Seven air hammers share one steel block. This part brings air from a single hose to all of them.

- The block's side face is 240 mm long and 78 mm wide. Seven 8 mm passages open in it on one line, at 30 mm steps about the middle. The line lies 26 mm from one long edge.
- A 1 mm rubber gasket goes between and squeezes to 0.85 mm.
- The hose elbow has a G1/2 male thread 12 mm long, a 26 mm sealing ring and a bore of 14.6 mm.
- Air at 6.2 bar with oil mist.
- The block shakes at some 2,200 blows a minute, so keep weight down.
- 100 a year.

I mill it from 6061-T6 bar, 240 x 45 x 24 mm. Aluminium keeps the shaken weight down, and 100 a year doesn't pay for a casting tool.

One channel, 196 mm long, 14 wide and 12 deep, covers all seven passages. Its section of 168 mm² matches the elbow's bore, so it doesn't throttle the air.

The remaining 12 mm of thickness takes the whole G1/2 thread. Behind it the channel widens to 22 mm, so the tap runs out freely. The inlet is 45 mm off the middle.

Six M5 screws in 5.5 mm holes stand in pairs at both ends and the middle, 15.5 mm either side of the line. Air on about 2,800 mm² lifts with 1.7 kN, or 0.3 kN a screw.

The part in build123d (millimetres):

```python
"""Manifold."""

from build123d import *

CLEAR = {4: 4.5, 5: 5.5, 6: 6.6, 8: 9, 10: 11}  # ISO 273 medium
BLOCK = (120, 240, 78)
MANIFOLD = (45, 24)
CHANNEL = (196, 14, 12)
MANIFOLD_SCREWS = [(z, a) for z in (-112, 0, 112) for a in (-15.5, 15.5)]
INLET_Z, INLET_ROOM = 45, 22
PORT_D = 20.955


def plate(length, width, thickness, holes=(), corner=3):
    """A rectangular plate on z = 0 with holes (diameter, places)."""
    with BuildPart() as piece:
        with BuildSketch():
            RectangleRounded(length, width, corner) if corner else Rectangle(length, width)
            for d, places in holes:
                with Locations(*places):
                    Circle(d / 2, mode=Mode.SUBTRACT)
        extrude(amount=thickness)
    return piece.part


with BuildPart() as manifold:
    add(plate(BLOCK[1], *MANIFOLD, [(CLEAR[5], MANIFOLD_SCREWS), (PORT_D, [(INLET_Z, 0)])], corner=0))
    with BuildSketch():
        SlotOverall(*CHANNEL[:2])
        with Locations((INLET_Z, 0)):
            Circle(INLET_ROOM / 2)
    extrude(amount=CHANNEL[2], mode=Mode.SUBTRACT)

result = manifold.part
```
